- Slides on two rods and carries a potato cutter's pusher; links drive it from behind.
- Datum: the cutting axis, and the plane of the pusher's back.
- Rods: 11.9 in diameter, 70 left and right of the axis, 220 long between two end faces. Travel is 170, with a solid stop on both faces; at the front stop the datum plane lies 1.5 beyond the face, inside an opening 86 square on its corner.
- Pusher: 82 square on its corner, with open pockets over 76 square to be covered. M5 threads 38.2 left and right; its knurled screws are turned from behind.
- Link mount: base 50 high × 22, seated 9.5 behind the datum, M6 screws 17 above and below the axis.
- Loads: 750 N of thrust on the axis, 158 N down; 870 N at each rod on the rear stop.
- Wet and salty. Yearly number: 20,000.

Travel fixes the sleeves: 220 less 170 leaves 50, so their own ends are the stops. They are 23 outside and bored 12, which gives 0.1 of play over 4.2 rod diameters.

The plate between them is 80 square on its corner and 7 thick. It covers the pusher's pockets, and the thrust passes straight through it from link mount to pusher. A pad 2.5 high brings the mount's seat to 9.5. Spot faces seat the thumb screws' washers.

The arms to the sleeves are 22 × 8. On the rear stop they see about 870 × 24 / (22 × 8² / 6) = 89 MPa where they leave the plate, and much the same across the spot faces. Grey iron can take that, but it has to be tested.

It is sand cast with the sleeves solid. Both are reamed in one set-up, so they stay parallel. Powder coat covers the rest; the bores stay bare and need a little oil.

The part in CadQuery (millimetres):

```python
"""Carriage. The back of the plate lies on z = 0; the pusher's side is +z."""

from math import sqrt
import cadquery as cq

DIE_DRAFT = 1.5
SAND_DRAFT = 2
M6 = 6
M5_CLEAR = 5.5
OPENING = 10
BLADE_T = 0.8
PITCH = OPENING + BLADE_T
PUSHER = 82
PUSHER_R = 5
PUSHER_BASE = 10
RIB_PITCH = 2.5 * PITCH
THUMB_X = RIB_PITCH * sqrt(2)
EDGE_GAP = 1.5
ROD_OFFSET = 70
ROD_AT = [(-ROD_OFFSET, 0), (ROD_OFFSET, 0), (0, -ROD_OFFSET)]
SLEEVE_BORE = 12
SLEEVE_D = 23
SLEEVE_L = 50
WEB = 5.5
BOSS_H = 1
SEAT = WEB + BOSS_H
CARRIAGE, CARRIAGE_T, ARM_W, ARM_T, ARM_FROM = PUSHER - 2, 7, 22, 8, 27  # the plate closes the pusher's pockets
PAD_H, SPOT_D, SPOT_H = 2.5, 12, 0.5  # seats behind the plate
MOUNT_BASE = (50, 22)
MOUNT_SCREW = 17
MOUNT_AT = [(0, -MOUNT_SCREW), (0, MOUNT_SCREW)]
ROD_Y = 2 * SEAT
PUSHER_Y = EDGE_GAP + PUSHER_BASE
CARRIAGE_Y = PUSHER_Y + CARRIAGE_T
SLEEVE_NOSE = CARRIAGE_Y - ROD_Y

plate = cq.Sketch().rect(CARRIAGE, CARRIAGE, angle=45).vertices().fillet(PUSHER_R).reset()
arm = cq.Sketch().rect(ROD_OFFSET - ARM_FROM, ARM_W).vertices().fillet(4).reset()
arm_x = (ARM_FROM + ROD_OFFSET) / 2

part = (
    cq.Workplane("XY")
    .placeSketch(plate)
    .extrude(CARRIAGE_T, taper=SAND_DRAFT)
    .pushPoints([(-arm_x, 0), (arm_x, 0)])
    .placeSketch(arm)
    .extrude(ARM_T / 2, both=True, taper=SAND_DRAFT)
)
for length in (SLEEVE_NOSE, SLEEVE_NOSE - SLEEVE_L):
    part = part.pushPoints(ROD_AT[:2]).circle(SLEEVE_D / 2).extrude(length, taper=DIE_DRAFT)

# pad for the link mount
part = part.pushPoints([(0, 0)]).slot2D(*MOUNT_BASE, angle=90).extrude(-PAD_H, taper=SAND_DRAFT)

front = cq.Workplane("XY", origin=(0, 0, CARRIAGE_T))
back = cq.Workplane(cq.Plane(origin=(0, 0, -ARM_T / 2), xDir=(1, 0, 0), normal=(0, 0, -1)))

result = (
    part.copyWorkplane(front)
    .pushPoints(ROD_AT[:2])
    .hole(SLEEVE_BORE)
    .pushPoints(MOUNT_AT)
    .hole(M6)  # tapped for ISO 7045 screws
    .copyWorkplane(back)
    .pushPoints([(-THUMB_X, 0), (THUMB_X, 0)])
    .cboreHole(M5_CLEAR, SPOT_D, ARM_T / 2 - SPOT_H)
)
```
